A pipette's volume is set by a screw that lifts the plunger's upper stop. Design that screw. Heights are from its lower end.

- It runs in a fixed brass nut, 8 mm across and 8 mm long, with a lead of 1.6 mm. At zero the nut spans 17.6 to 25.6 mm, and at the top setting 0 to 8.
- A plunger rod with a 3.6 mm collar slides through it.
- A guide bush with a 4.5 × 0.5 mm thread, 6 mm long, goes into the lower end and must come out for service.
- A counter dial turns with it while it slides. The dial's key is 1.8 mm wide and reaches to 3.2 mm from the axis. It sits at 26.8 to 32.7 mm at zero, and 17.6 lower at the top.
- The setting wheel's underside lies at 52.6 mm, and the wheel can hold up to 6 mm of screw.
- Torque: 50 N·mm. Quantity: 50,000 a year.

A long, concentric threaded tube is lathe work. I turn it from stainless 303 tube, which cuts freely and doesn't rust.

The 4 mm bore passes the rod's collar with 0.2 mm all round. The length is 58.6 mm: 52.6 to the wheel and 6 inside it. The thread covers 46 mm from the lower end, which takes in the 25.6 that the nut ever reaches, and a 1 mm chamfer starts it.

The keyway is milled 2 mm wide with its floor 3 mm from the axis, about the depth of the thread's root. It runs out of the lower end so that the dial can slide on, and reaches up to 47 mm, past the key's highest place at 32.7.

The lower end is tapped 4.5 × 0.5 for 7.5 mm, which leaves 1.5 beyond the bush. The thinnest wall is there, under the keyway: 3 − 2.25 = 0.75 mm. At 50 N·mm the shear in the tube is under 2 MPa.

The part in build123d (millimetres):

```python
"""Micrometer screw."""

from build123d import *

UP = (Align.CENTER, Align.CENTER, Align.MIN)
LEAD = 1.6
UL_A_TURN = 10
SET_UL, FULL_UL, STOP_UL = 15, 100, 110
RISE, STROKE, LIMIT = (ul / UL_A_TURN * LEAD for ul in (SET_UL, FULL_UL, STOP_UL))
THREAD_Z = 30
WHEEL_Z = 65
SCREW_D, SCREW_BORE, SCREW_GRIP, SCREW_THREAD_L, SCREW_CHAMFER = 8, 4, 6, 46, 1
SCREW_Z = THREAD_Z - LIMIT
SCREW_L = WHEEL_Z + SCREW_GRIP - SCREW_Z
KEY_W, KEYWAY_R = 2, 3
BUSH_D = 4.5
BUSH_L = 6
BUSH_TAP_L = BUSH_L + 1.5

with BuildPart() as screw:
    Cylinder(SCREW_D / 2, SCREW_L, align=UP)
    chamfer(screw.edges().sort_by(Axis.Z)[0], SCREW_CHAMFER)
    Cylinder(SCREW_BORE / 2, SCREW_L, align=UP, mode=Mode.SUBTRACT)
    Cylinder(BUSH_D / 2, BUSH_TAP_L, align=UP, mode=Mode.SUBTRACT)
    with BuildSketch(Plane.YZ.offset(KEYWAY_R)):
        SlotCenterToCenter(2 * SCREW_THREAD_L, KEY_W, rotation=90)
    extrude(amount=2, mode=Mode.SUBTRACT)

result = screw.part
```
